Two taper roller bearings of 70 mm bore carry a lever on the end of a journal, and this piece closes that end. It must press on the outer bearing's inner ring, whose back is our datum, and give an 85 mm lip seal a surface to run on from there to 12 mm outward. The seal's lip points outward and touches about 8 mm from the datum. A 1 mm shim on the journal's end sets how hard it presses. Three M10 screws on a circle of 40 mm pass through it and the journal into the shaft behind. Grease for all these bearings has to enter here, on the axis, through an M6 nipple. The surroundings are full of brick dust. One goes into each robot, 100 a year.

One disc can press the ring, run in the seal and take the nipple. I turn it from C45 bar, and its rim is hardened and ground to 85 mm.

It is 16 mm thick, so it reaches 4 mm past the seal's 12. The edge that enters the seal has a cone 1.5 mm deep and 4 long, which spreads the lip instead of cutting it. The full diameter starts where the cone ends, and the lip runs on it about 4 mm further out. That leaves a face of 82 mm diameter to press on the ring, enough for a bore of 70.

C45 bar has about 200 HB, and brick dust caught under the lip wears a groove in so soft a track. So the rim is induction hardened to 55 HRC, at least 1 mm deep, and then plunge-ground to 85 mm at Ra 0.2 to 0.8, with no spiral marks. I turn it to 85.4 mm first: grinding then takes 0.2 mm off the radius and leaves at least 0.8 mm of hard skin, where the lip needs 0.3.

The screw heads are sunk 10.5 mm, just below the face, and stand on the 5.5 mm left under them. An M6 thread in the middle, 10 mm deep, takes the nipple, and its drilling goes right through to pass the grease on; the counterbores end 11 mm from the axis, which leaves room for it. Everything is drilled from one side.

CAD program (build123d, mm):

```python
"""Rocker plate."""

import math
from collections import namedtuple
from build123d import *

def polar(radius, angle, about=(0, 0)):
    return about[0] + radius * math.cos(math.radians(angle)), about[1] + radius * math.sin(math.radians(angle))


def bolt_circle(diameter, count, start=0, about=(0, 0)):
    return [polar(diameter / 2, start + 360 * k / count, about) for k in range(count)]


PITCH = {4: 0.7, 5: 0.8, 6: 1, 8: 1.25, 10: 1.5, 12: 1.75, 16: 2, 20: 2.5}
TAP_DRILL = {4: 3.3, 5: 4.2, 6: 5, 8: 6.8, 10: 8.5, 12: 10.2, 16: 14, 20: 17.5}
CLEARANCE = {4: 4.5, 5: 5.5, 6: 6.6, 8: 9, 10: 11, 16: 17.5}
COUNTERBORE = {8: (14, 8), 10: (17.5, 10.5), 16: (26, 16)}
DRILL_POINT = 0.3  # height of a 118 degree point, in diameters
SLIP = 0.03
EDGE = 1  # lead-in chamfers
SEAL_LEAD = (1.5, 4)  # a cone, so deep and long, leads a journal in against a seal's lip
PIVOT_SEAL = (85, 110, 12)
CAP_T = 16
SHAFT_PCD = 40
Holes = namedtuple("Holes", "face spots d depth tap thread sink reamed fine", defaults=(0, 0, None, False, 0))


def level(z, up=1):
    """The face at height z that looks up or down; its spots are given as seen from above."""
    return Plane((0, 0, z), (1, 0, 0), (0, 0, up))


def tapped(face, spots, size, thread, depth=None):
    return Holes(face, spots, TAP_DRILL[size], depth or thread + 3 * PITCH[size], size, thread)


def clear(face, spots, size, wall, sink=None):
    return Holes(face, spots, CLEARANCE[size], wall + 1, sink=sink)


def mouths(holes):
    """Where each hole of a set starts, with z pointing out of the metal."""
    hand = -1 if holes.face.z_dir.Z < -0.99 else 1
    return [holes.face.location * Pos(x, hand * y) for x, y in holes.spots]


def revolved(section):
    """A solid of revolution about z, from its half section (radius, z)."""
    return Solid.revolve(Face(Wire.make_polygon([(r, 0, z) for r, z in section])), 360, Axis.Z)


def drill_size(holes):
    return round(holes.d - (0.3 if holes.d <= 13 else 0.5), 1) if holes.reamed else holes.d


def drill(*sets):
    """Cuts sets of holes, each with its counterbore, thread and drill point, from the part in hand."""
    for h in sets:
        wall = [(h.d / 2, 1)]
        if h.tap:
            wall = [(h.tap / 2, 1), (h.tap / 2, -h.thread), (h.d / 2, -h.thread)]
        if h.sink:
            wall = [(h.sink[0] / 2, 1), (h.sink[0] / 2, -h.sink[1]), (h.d / 2, -h.sink[1])]
        floor = [(d / 2, -h.depth) for d in sorted({h.d, drill_size(h)}, reverse=True)]
        with Locations(*mouths(h)):
            add(revolved([(0, 1), *wall, *floor, (0, -h.depth - DRILL_POINT * drill_size(h))]), mode=Mode.SUBTRACT)


def stepped(z, *steps, inside=False, edge=EDGE):
    """One side of a turned section, rising from z through (diameter, end) steps, with its outer corners chamfered."""
    way, side = -1 if inside else 1, []
    for k, (d, end) in enumerate(steps):
        r = d / 2
        drops = [way * (r - steps[i][0] / 2) if 0 <= i < len(steps) else edge * 3 for i in (k - 1, k + 1)]
        low, high = (min(edge, drop / 2, (end - z) / 3) if drop > 0.4 else 0 for drop in drops)
        side += [(r - way * low, z), (r, z + low)] if low else [(r, z)]
        side += [(r, end - high), (r - way * high, end)] if high else [(r, end)]
        z = end
    return side


def led_in(side, d, z):
    """A side with a long cone in place of the chamfer at z on its diameter d."""
    deep, long = SEAL_LEAD
    moved = lambda r, at: (d / 2 - deep, z) if at == z else (r, z + math.copysign(long, at - z))
    return [moved(r, at) if abs(at - z) <= EDGE and abs(r - d / 2) < deep else (r, at) for r, at in side]


def turn(outside, inside=None):
    """Revolves the section between two sides into the part in hand."""
    inside = inside or [(0, outside[0][1]), (0, outside[-1][1])]
    add(revolved([*outside, *inside[::-1]]))


SHAFT_SPOTS = bolt_circle(SHAFT_PCD, 3, 90)
ROCKER_PLATE = led_in(stepped(0, (PIVOT_SEAL[0] - SLIP, CAP_T)), PIVOT_SEAL[0], 0), None  # presses the rocker's inner rings, and carries its outer seal on a rim hardened to 55 HRC and plunge-ground


def rocker_plate_holes():
    return {"shaft": clear(level(CAP_T), SHAFT_SPOTS, 10, CAP_T, COUNTERBORE[10]), "nipple": tapped(level(CAP_T), [(0, 0)], 6, 10, CAP_T + 1)}


sides = ROCKER_PLATE
holes = rocker_plate_holes()

with BuildPart() as piece:
    turn(*sides)
    drill(*(holes or {}).values())

result = piece.part
```
